This part turns the robot's link and carries three planet gears. Peak torque is 17 N·m, or 603 N on each planet pin. Sizes in mm; z runs inward from the case's front face, angles from the first planet.
- Link, at z -3.5: six M4 on 24, 9 deep, from 30°; three dowels of 4, 7 deep, from 60°.
- Bearing bore 30, z -1.3 to 2.7, fitted from the front end.
- Planets: 14.5 across, pins of 4 at radius 9.4, space needed from z 8 to 17.2.
- Ring gear round them: 31.7 inside.
- Shaft bearing 10 × 4 at z 2.9, put in from the rear, on a wave washer 9.8 across and 0.6 high. A press anvil must reach its inner ring from the front.
- Rear half of the carrier: meets us at z 17.2, M3 at radius 11.5 from 60°. Its lugs, bored 28.4, reach forward to z 15.7.
Greased inside; 20,000 a year.

Torque enters at three pins and leaves through M4 threads, all in one small disc, so I use 7075-T6, turned from bar and milled. A casting would be weaker at the threads and would still need every fit cut.

The disc is 11.5 mm thick. The M4 drillings stop about 0.8 mm short of its back, which keeps the grease in. A 31.4 mm shoulder stops the bearing at z 2.7.

Three posts, in one piece with the disc, reach back between the planets to carry the rear half. They are what remains after the centre is bored to 16.6 mm and three 15.2 mm rooms are milled, 0.35 mm clear of the teeth. Outside they are 30.6 mm across, inside the ring's tips. Their ends are turned to 28.38 mm to centre the lugs.

Pin holes are reamed 0.02 mm under size, 3.5 mm deep, for a press fit. In the centre a lip with an 8.6 mm window holds the wave washer and lets the anvil through.

CAD program (CadQuery, mm):

```python
"""Output flange."""

import math
import cadquery as cq

EDGE, MOUTH = 0.3, 0.2  # edge break and lead-in; countersink at a small hole's mouth
TAP_DRILL = {2: 1.6, 3: 2.5, 4: 3.3}
PITCH = {2: 0.4, 3: 0.5, 4: 0.7}
DRILL_POINT, REAM_ROOM = 140, 0.6
MAIN_BORE = 30
MAIN_W = 4
FRONT_BEARING_Z = -1.3
SEAT_PLAY, JOURNAL_PRESS = 0.02, 0.01  # the shaft bearing's seat is H7, and its outer ring slides there on the wave washer, so it is not bonded; the journal is k5
MODULE = 0.4
PLANET_TEETH = 34
RING_TEETH = 81
PLANETS = 3
PLANET_R = MODULE * (RING_TEETH - PLANET_TEETH) / 2
PLANET_W, PLANET_FLOAT = 8, 0.1
PIN_D = 4
PIN_DEPTH = 3.5
PIN_PRESS = 0.02
WASHER_T = 0.5
FLANGE_FACE, FLANGE_T = -3.5, 11.5
OUTPUT_R, OUTPUT_THREADS, OUTPUT_DEPTH = 12, 6, 9  # output face: six M4 on 24
OUTPUT_DOWEL_D, OUTPUT_DOWEL_DEPTH = 4, 7
RECESS_D, RECESS_Z, NOSE_WINDOW_D = 12.5, 1.3, 8.6
FLANGE_BACK = FLANGE_FACE + FLANGE_T
CARRIER_Z = FLANGE_BACK + PLANET_W + 2 * (WASHER_T + PLANET_FLOAT)
SHOULDER_D, POST_OD, POST_ID, PLANET_ROOM_D = 31.4, 30.6, 16.6, 15.2
POST_ANGLE = 180 / PLANETS
REGISTER_D, REGISTER_H, REGISTER_PLAY, REGISTER_END_PLAY = 28.4, 1.5, 0.02, 0.3  # three lugs centre the rear carrier on the posts
CARRIER_SCREW_D = 3
CARRIER_SCREW_R = 11.5
CARRIER_THREAD = 6.5
NOSE_BEARING, NOSE_Z = (3, 10, 4), 2.9
WAVE_H = 0.6


def tan(degrees):
    return math.tan(math.radians(degrees))


def turned(points):
    """A round piece from the (radius, z) points of its half section."""
    return cq.Workplane("XZ").polyline(points).close().revolve(360, (0, 0, 0), (0, 1, 0))


def pilot(d):
    """The drill before a reamer."""
    return round(d - 0.2, 1)


def drill_depth(thread, depth):
    return depth + 1.6 * PITCH[thread]


def blind_hole(d, depth, tapped=False):
    """A reamed or tapped blind hole from z = 0 down, with its lead-in and the pilot hole that runs on under it."""
    drill, bottom = (TAP_DRILL[d], drill_depth(d, depth)) if tapped else (pilot(d), depth + REAM_ROOM)
    size = MOUTH if tapped else EDGE
    return turned([
        (0, 0), (d / 2 + size, 0), (d / 2, -size), (d / 2, -depth),
        (drill / 2, -depth), (drill / 2, -bottom), (0, -bottom - drill / 2 / tan(DRILL_POINT / 2)),
    ])


def around(tool, z, radius, count, start=0):
    """Copies of a tool on a circle at height z."""
    return (
        cq.Workplane("XY", origin=(0, 0, z))
        .polarArray(radius, start, 360, count)
        .eachpoint(lambda loc: tool.val().moved(loc), True)
    )


journal, shoulder, post, seat = (MAIN_BORE + JOURNAL_PRESS) / 2, SHOULDER_D / 2, POST_OD / 2, (NOSE_BEARING[1] + SEAT_PLAY) / 2
stop, wave = FRONT_BEARING_Z + MAIN_W, NOSE_Z - WAVE_H
register, step = (REGISTER_D - REGISTER_PLAY) / 2, CARRIER_Z - REGISTER_H - REGISTER_END_PLAY
flange = turned([
    (RECESS_D / 2 + EDGE, FLANGE_FACE), (journal - EDGE, FLANGE_FACE), (journal, FLANGE_FACE + EDGE), (journal, stop),
    (shoulder, stop), (shoulder, FLANGE_BACK - 0.6), (post, FLANGE_BACK - 0.2), (post, step),
    (register, step), (register, CARRIER_Z - EDGE), (register - EDGE, CARRIER_Z),
    (POST_ID / 2, CARRIER_Z), (POST_ID / 2, FLANGE_BACK), (seat + EDGE, FLANGE_BACK), (seat, FLANGE_BACK - EDGE), (seat, wave),
    (NOSE_WINDOW_D / 2, wave), (NOSE_WINDOW_D / 2, RECESS_Z), (RECESS_D / 2, RECESS_Z), (RECESS_D / 2, FLANGE_FACE + EDGE),
])

# three posts stay between the planets
planet_room = cq.Workplane("XY").circle(PLANET_ROOM_D / 2).extrude(CARRIER_Z)
flange = flange.cut(around(planet_room, FLANGE_BACK, PLANET_R, PLANETS))
flange = flange.cut(around(blind_hole(PIN_D - PIN_PRESS, PIN_DEPTH), FLANGE_BACK, PLANET_R, PLANETS))

carrier_thread = blind_hole(CARRIER_SCREW_D, CARRIER_THREAD, True)
flange = flange.cut(around(carrier_thread, CARRIER_Z, CARRIER_SCREW_R, PLANETS, POST_ANGLE))

output_thread = blind_hole(4, OUTPUT_DEPTH, True).rotate((0, 0, 0), (1, 0, 0), 180)
flange = flange.cut(around(output_thread, FLANGE_FACE, OUTPUT_R, OUTPUT_THREADS, POST_ANGLE / 2))
output_dowel = blind_hole(OUTPUT_DOWEL_D, OUTPUT_DOWEL_DEPTH).rotate((0, 0, 0), (1, 0, 0), 180)
flange = flange.cut(around(output_dowel, FLANGE_FACE, OUTPUT_R, 3, POST_ANGLE))

result = flange
```
